When no lifting eye is fitted, the crane threads on an underwater vehicle's back have to be kept clean and the hull smooth. Each thread is a blind M12, 21 mm deep, in the flat floor of a 31 mm round recess in aluminium. The floor lies 10.5 mm below the top line of the 400 mm diameter hull. The filler sees sea water at up to 300 m and a flow of 5 knots, carries no lifting load, and need not seal. Deck crew take it out and put it back with a simple tool. Twelve are needed a year.

The thread only has to stay clean, so strength hardly matters. Acetal does not corrode, cannot seize in the aluminium thread, and turns quickly from rod.

The head is 30 mm across, 0.5 mm clear all round in the recess. It is 10 mm high, so its top lies 0.5 mm under the hull's top line. At the head's edge, 15 mm off centre, the hull has dropped 0.56 mm, so a flat top is flush there and needs no curve or fixed angle.

The shank is 16 mm long and stops short of the 21 mm thread's end. A 4 mm relief under the head lets it seat fully on the floor. A 3 x 3 mm slot across the top takes a broad screwdriver or a piece of flat bar.

The model, in CadQuery:

```python
"""Lift plug. Keeps a lifting thread clean, and lies flush with the skin. Origin on the recess's floor, 10.5 below the hull's top line; z points up, out of the hull."""

import cadquery as cq

EYE_THREAD = 12
LIFT_PLUG = (30, 10)
LIFT_PLUG_SHANK = 16
LIFT_PLUG_RELIEF = 4
LIFT_PLUG_SLOT = 3


def groove(start, wide, lip, root):
    return [(lip, start), (root, start), (root, start + wide), (lip, start + wide)]


def shank(d, long):
    return [(0, -long), (0.4 * d, -long), (d / 2, 0.1 * d - long)]


r, (d, high) = EYE_THREAD / 2, LIFT_PLUG
plug = (
    cq.Workplane("XZ")
    .polyline([
        *shank(EYE_THREAD, LIFT_PLUG_SHANK),
        *groove(-LIFT_PLUG_RELIEF, LIFT_PLUG_RELIEF, r, r - 1.3)[:3],
        (d / 2, 0),
        (d / 2, high),
        (0, high),
    ])
    .close()
    .revolve(360, (0, 0, 0), (0, 1, 0))
)
slot = (
    cq.Workplane("XY", origin=(0, 0, high - LIFT_PLUG_SLOT))
    .box(2 * d, LIFT_PLUG_SLOT, LIFT_PLUG_SLOT, centered=(True, True, False))
)

result = plug.cut(slot)
```
